Plastic bearing pads sit in the mouth of a telescopic boom. Design the part that keeps them from being dragged out, and that comes off when they are changed.

- Datum: the boom's axis. The mouth ends in a flat steel collar, 391 × 480 mm.
- The collar has six M10 threads: at 45 mm each side of centre, 220 mm below the axis; and at 175.6 mm each side, 170 mm above and below it.
- The sliding section is 247.7 × 336.6 mm and stays in place during a pad change.
- The bottom shoe lies between 168.7 and 187.5 mm below the axis. It drags outward with about 25 kN.
- Side pads lie from 124 to 143 mm out, and end 37.5 mm behind the collar's face. They and the top pad have screws of their own.
- Grit and water. 90 a year.

The sliding section cannot be taken out for a pad change, so a closed frame is no use. A U, open at the top, slides up round the section from below. The top pad needs no cover, because its own screws hold it.

The opening clears the section by 4 mm at the sides and underneath. It still covers 15 mm of the shoe's 19 mm thickness, and most of the side pads. Those end 37.5 mm behind the plate, so their own screws hold them, and the plate only stops one that has come loose. The outside follows the collar's 391 × 480 mm.

The shoe's 25 kN acts about 40 mm inside the lower screws, which makes 1.0 kN·m. Across the plate's width, less two holes, 9.5 mm of S355 sees about 180 MPa. The plate pries on its lower edge, so the two lower screws share roughly 75 kN; M10 screws of class 10.9 carry that. It is cut flat, with 11 mm clearance holes, and painted.

The model, in OpenSCAD:

```openscad
// Outer retainer.

$fn = 96;

T10 = 9.53;
CLEAR_10 = 11;
OUTER = [311.15, 400.05];
MIDDLE = [247.65, 336.55];
COLLAR_RIM = 40;

OUTER_R = 25;
TIP_R = 5;
INSIDE_R = 15;
INSIDE_GAP = 4;
eps = 1;

w = OUTER.x / 2 + COLLAR_RIM;
h = OUTER.y / 2 + COLLAR_RIM;
inside_w = MIDDLE.x / 2 + INSIDE_GAP;
inside_h = MIDDLE.y / 2 + INSIDE_GAP;

RETAINER_SCREWS = [
    [45, -(OUTER.y + COLLAR_RIM) / 2],
    for (s = [-1, 1]) [(OUTER.x + COLLAR_RIM) / 2, s * (OUTER.y / 2 - 30)]
];

module symmetric() {
    children();
    mirror([1, 0]) children();
}

module arm() {
    hull() {
        for (s = [-1, 1])
            translate([w - OUTER_R, s * (h - OUTER_R)]) circle(OUTER_R);
        translate([inside_w + TIP_R, h - TIP_R]) circle(TIP_R);
        translate([inside_w, -h]) square(TIP_R);
    }
}

module outline() {
    // Round the two inside corners
    offset(r = -INSIDE_R) offset(delta = INSIDE_R) {
        symmetric() arm();
        translate([-inside_w - eps, -h])
            square([2 * (inside_w + eps), h - inside_h]);
    }
}

module retainer() {
    linear_extrude(T10, center = true)
        difference() {
            outline();
            symmetric()
                for (p = RETAINER_SCREWS)
                    translate(p) circle(d = CLEAR_10);
        }
}

retainer();
```
